Chips and dust fall on some of our linear modules, and this part keeps them off the screw and guide. It is fixed, while a saddle carrying the load moves along beneath and beside it.

Heights are from the bed, widths from the middle, lengths from the rail's idle end. The two end walls are 55 wide and flat on top at height 37. One runs from −9 to 0, the other from 300 to a step at 307. They have M2.5 threads at ±24, at lengths −5 and 302.8.

The saddle's deck is 49 wide and tops out at 35. On each side of it is a groove from 24.5 to 30, with its floor at 26. Outside the grooves the saddle rises to 42, and a flat load plate may lie across there. Nothing may rub. 600 a year.

The free space is the same all along the travel, so one extruded section fits it. I use 6063-T6, sawn to 315.8 mm, drilled and anodised black.

The section has to stay between the saddle's deck and the load plate. Its flat margins are 2 mm thick and lie on the end walls, 2 mm above the deck. The crown rises 2 mm more, to height 41, and clears the load plate by 1 mm. Skirts 1.2 mm thick hang into the saddle's grooves, 1 mm from the groove's floor and 1 mm from its outer wall. Below them the sides stay open, because the saddle must pass, so the cover stops only what falls.

The screws are countersunk, with heads 1.55 mm high in the 2 mm margin. All holes lie 4 mm from an end, so the cover fits either way round. A gap of 0.2 mm is left at the step. Fine ribs run along the crown.

CAD program (build123d, mm):

```python
"""Cover."""

from build123d import *

LEAD_IN = 0.3
SIDES = (-1, 1)
CLEAR = {2: 2.4, 2.5: 2.9, 3: 3.4, 4: 4.5}
RAIL_L = 300
WALL_TOP = 37
PLATE_T = 9
STEP_L = 7
COVER_W, COVER_T, SKIRT_T, SKIRT_Z = 58, 2, 1.2, 27
CROWN_W, CROWN_FOOT_W, CROWN_RISE, CROWN_T = 25, 39, 2, 1.5
CROWN_BLEND = 5
FLUTE_Y, FLUTE_PITCH, FLUTE_COUNT, FLUTE_W, FLUTE_DEPTH = 5, 1.6, 4, 1.4, 0.15  # a band of fine ribs on each side of the crown
COVER_END, COVER_INSET = RAIL_L + STEP_L - 0.2, 4  # its holes lie alike at both ends, so it fits either way round
COVER_SCREW_X, COVER_SCREW_Y = (COVER_INSET - PLATE_T, COVER_END - COVER_INSET), 24
COVER_SINK_D = 5.6
COVER_SCREWS = [(x, s * COVER_SCREW_Y) for x in COVER_SCREW_X for s in SIDES]


def both_sides(half):
    """A closed outline from its right half."""
    return half + [(-y, z) for y, z in reversed(half)]


def on_top(z, spots):
    return [Location((x, y, z)) for x, y in spots]


def cover_section():
    edge, margin = COVER_W / 2, WALL_TOP + COVER_T
    crown = margin + CROWN_RISE
    outside = [(edge, SKIRT_Z), (edge, margin - LEAD_IN), (edge - LEAD_IN, margin), (CROWN_FOOT_W / 2, margin), (CROWN_W / 2, crown)]
    inside = [(edge - SKIRT_T, SKIRT_Z), (edge - SKIRT_T, WALL_TOP), (CROWN_FOOT_W / 2, WALL_TOP), (CROWN_W / 2, crown - CROWN_T)]
    with BuildSketch() as section:
        Polygon(*both_sides(outside), *both_sides(inside)[::-1], align=None)
        fillet([section.vertices().sort_by_distance(crease)[0] for crease in both_sides(outside[-2:])], CROWN_BLEND)
        with Locations(*[(s * (FLUTE_Y + k * FLUTE_PITCH), crown) for s in SIDES for k in range(FLUTE_COUNT)]):
            Polygon((-FLUTE_W / 2, 0), (0, -FLUTE_DEPTH), (FLUTE_W / 2, 0), align=None, mode=Mode.SUBTRACT)
    return section.sketch


with BuildPart() as cover:
    with BuildSketch(Plane.YZ.offset(-PLATE_T)):
        add(cover_section())
    extrude(amount=COVER_END + PLATE_T)
    with Locations(*on_top(WALL_TOP + COVER_T, COVER_SCREWS)):
        CounterSinkHole(CLEAR[2.5] / 2, COVER_SINK_D / 2, COVER_T, 90)

result = cover.part
```
